A circuit board lies on a foam pad on the back of a gloved hand. Toward the thumb the hand falls away, and the board would tip whenever a button is pressed or a plug pushed in. This part supports it there.

Measured from the middle of the board's underside, with x toward the fingers, y toward the thumb and z up:

- The pad's underside is flat at z -5. The pad ends at y 43 and at x 30.
- At x 14 the glove's surface lies at z -6.0 for y 25, at z -8.6 for y 33 and at z -16.0 for y 41.
- Push on a button: 3 N.
- It sits on cloth over a living hand, so it has to be soft and light.
- Ten a year.

The gap under the pad is a wedge: 1 mm at y 25 and 11 mm at y 41. Foam fills it softly and weighs next to nothing.

I lay the wedge's profile flat on the sheet. Then one laser cut makes both the straight side for the pad and the curved side for the hand, and nothing has to be carved. The curve is an arc through the three given points, set 0.1 mm into the cloth at x 14 so that it bears. The sheet's thickness, 10 mm, becomes the width along x, from x 9 to x 19. The hand narrows toward the wrist, so at y 41 the wedge presses 1.5 mm into the cloth at x 19 and stands 2.4 mm clear of it at x 9. It bears at its finger end first, and foam and cloth settle from there.

It starts at y 25, where the gap is about a millimetre and the pad copes alone, and ends at y 41, 2 mm inside the pad's edge. A push of 3 N on 16 x 10 mm is 19 kPa even if the pad spreads nothing, and 38 kPa if only the half toward the fingers bears. Soft upholstery foam gives by 40% at about 4 kPa and would let the board tip. So the sheet is closed-cell polyethylene foam of about 30 kg/m³, which takes about 40 kPa to give by a quarter and is still soft on the hand.

CAD program (OpenSCAD, mm):

```openscad
// Front bolster. Lying as it is cut: x is the board's y, and y its z.

$fn = 96;

GLOVE_YAW = -8;
SIDE_SEAM = -25;
HAND_ROWS = [
    [-52, -41, 22, -45, -4, 2.7], [-32, -48, 25, -45, -4, 2.7], [-18, -52, 33, -45, -4, 2.8],
    [2, -54, 42, -43, -4, 2.9], [20, -56, 47, -40, -4, 3.2], [36, -62, 50, -38.5, -4.5, 4.4],
    [58, -62, 50, -37, -6, 4.4], [72, -62, 51, -36, -7, 4.4], [86, -62, 53, -36, -7, 4.4]
];
PAD_SIZE = [60, 86, 5];
BOLSTER = [14, 25, 41];  // x, start, end
BOLSTER_THICK = 10;
BOLSTER_SINK = 0.1;

// The row at x, on curves that pass through the given rows and never overshoot.
function row_at(rows, x) =
    let (
        last = len(rows) - 2,
        rates = [for (i = [0:last]) (rows[i + 1] - rows[i]) / (rows[i + 1][0] - rows[i][0])],
        slopes = [
            rates[0],
            for (i = [1:last]) [
                for (j = [0:len(rows[0]) - 1])
                    let (p = rates[i - 1][j], q = rates[i][j])
                    p * q > 0 ? 2 * p * q / (p + q) : 0
            ],
            rates[last]
        ],
        k = min(max(len([for (row = rows) if (row[0] <= x) row]) - 1, 0), last),
        h = rows[k + 1][0] - rows[k][0],
        t = (x - rows[k][0]) / h
    )
    (1 + 2 * t) * pow(1 - t, 2) * rows[k]
        + t * pow(1 - t, 2) * h * slopes[k]
        + t * t * (3 - 2 * t) * rows[k + 1]
        + t * t * (t - 1) * h * slopes[k + 1];

// The height of the back of the hand, grown by out.
function hand_height(x, y, out = 0) =
    let (row = row_at(HAND_ROWS, x), y0 = row[1], y1 = row[2], z1 = row[4], n = row[5])
    SIDE_SEAM + (z1 + out - SIDE_SEAM)
        * pow(1 - pow(abs((2 * y - y0 - y1) / (y1 - y0 + 2 * out)), n), 1 / n);

// The same under a point of the board.
function hand_top(x, y) =
    let (a = -GLOVE_YAW)
    hand_height(x * cos(a) - y * sin(a), x * sin(a) + y * cos(a));

// Three points of the line on which a bolster sits on the hand: y, z.
function bolster_edge(bolster) =
    let (x = bolster[0], start = bolster[1], end = bolster[2])
    [for (y = [start, (start + end) / 2, end]) [y, hand_top(x, y) - BOLSTER_SINK]];

// The centre of the circle through three points.
function arc_centre(a, b, c) =
    let (u = b - a, v = c - a)
    a + [v[1] * (u * u) - u[1] * (v * v), u[0] * (v * v) - v[0] * (u * u)] / (2 * cross(u, v));

// Points of the upward-bulging arc through three points.
function three_point_arc(a, b, c) =
    let (
        m = arc_centre(a, b, c),
        r = norm(a - m),
        from = atan2(a[1] - m[1], a[0] - m[0]),
        to = atan2(c[1] - m[1], c[0] - m[0])
    )
    [
        a,
        for (i = [1:$fn - 1])
            let (angle = from + (to - from) * i / $fn)
            m + r * [cos(angle), sin(angle)],
        c
    ];

edge = bolster_edge(BOLSTER);
inner = edge[0];
middle = edge[1];
outer = edge[2];

linear_extrude(height = BOLSTER_THICK, center = true)
    polygon(concat(
        three_point_arc(inner, middle, outer),
        [[outer[0], -PAD_SIZE[2]], [inner[0], -PAD_SIZE[2]]]
    ));
```
